A welding tractor's column stands on a disc 99.94 mm across and 12 mm thick, which rests on a flat iron slide. This part holds the disc down and centred. It lets the operator swivel the column and then lock it by hand, without tools.

The 62 mm column rises from the disc, with a weld bead round its foot. The slide is 140 mm wide and 164 mm long, with the column at its middle; seen from above, 0° lies 45° anticlockwise from its length, toward a corner. It has four M8 threads 62 mm from the column's axis, at 112.5°, 157.5°, 202.5° and 247.5°; the operator reaches in from 0°, where the part may overhang the slide. The beam above can tip the column with about 100 N m in any direction. Flux dust settles here. Yearly need: 300.

Centring, holding down and locking can all come from one split ring. I mill it from ductile iron, which bends at the slit without cracking, and bore it before it is slit so that the seat stays round.

The seat is 100 mm across and 12.1 mm deep, so the 12 mm disc turns with 0.1 mm of play. Above it a 5.9 mm lip reaches in to a 76 mm opening. It holds the disc down against the tipping moment, about 1 kN at the edge, and leaves 7 mm round the column for the weld.

A 7 mm slit at 0° runs out through a lug. An M8 clamping lever crosses the lug 84 mm from the axis and draws the jaws together. All four screws lie on the far side, so both jaws are free to close. The lever's hub is 18 mm across, so at the lug's mid-height, 9 mm above the slide, it would rub on the slide. The lever's holes in both jaws therefore lie 10 mm above the slide, which leaves 1 mm under the hub.

The outside is an octagon, 140 mm across flats like the slide. Its corners give the counterbored screw heads their metal.

The part in CadQuery (millimetres):

```python
"""Column foot."""

import math
import cadquery as cq

LEAD_IN = 0.5
SLIT = 7
FOOT_AF = 140
FOOT_H = 18
FOOT_R = 62
FOOT_LUG = 84
FOOT_LEVER_Z = 10  # the lever's hub, 18 across, clears the slide by 1
FOOT_SCREWS = (112.5, 157.5, 202.5, 247.5)  # far from the slit, so that both jaws can close
FLANGE_D = 100
FLANGE_H = 12
COLUMN_D = 62
LUG_HALF = 16  # half the width over the two lugs of a clamp


def polar(r, angle):
    return r * math.cos(math.radians(angle)), r * math.sin(math.radians(angle))


corner = FOOT_AF / 2 / math.cos(math.radians(22.5))

# octagon with the clamp's lugs
foot = (
    cq.Workplane("XY")
    .polyline(
        [
            (FOOT_LUG + 11, -LUG_HALF),
            (FOOT_LUG + 11, LUG_HALF),
            (FOOT_AF / 2, LUG_HALF),
            *(polar(corner, 22.5 + 45 * k) for k in range(8)),
            (FOOT_AF / 2, -LUG_HALF),
        ]
    )
    .close()
    .extrude(FOOT_H)
)
foot = (
    foot.edges("|Z")
    .filter(lambda e: abs(math.hypot(e.Center().x, e.Center().y) - corner) < 0.1)
    .fillet(14)
)
foot = (
    foot.edges("|Z")
    .edges(
        cq.selectors.BoxSelector(
            (FOOT_AF / 2 - 1, -LUG_HALF - 1, -1),
            (FOOT_AF / 2 + 1, LUG_HALF + 1, FOOT_H + 1),
        )
    )
    .fillet(5.5)
)
foot = foot.edges("|Z and >X").fillet(3)

# recess for the flange
foot = foot.cut(cq.Workplane("XY").circle(FLANGE_D / 2).extrude(FLANGE_H + 0.1))
foot = foot.faces("<Z").edges(cq.selectors.RadiusNthSelector(-1)).chamfer(LEAD_IN)

# bore and counterbored holes for cap screws whose heads lie flush
foot = (
    foot.copyWorkplane(cq.Workplane("XY", origin=(0, 0, FOOT_H)))
    .hole(COLUMN_D + 14)
    .pushPoints([polar(FOOT_R, angle) for angle in FOOT_SCREWS])
    .cboreHole(9, 14, 8)
)

# slit
foot = foot.cut(cq.Workplane("XY").box(100, SLIT, FOOT_H, centered=(False, True, False)))

# clamp screw through the lugs
lug_axis = cq.Workplane("XZ", origin=(FOOT_LUG, 0, FOOT_LEVER_Z))
foot = foot.cut(lug_axis.circle(9 / 2).extrude(LUG_HALF))
foot = foot.cut(lug_axis.circle(8 / 2).extrude(-LUG_HALF))

result = foot
```
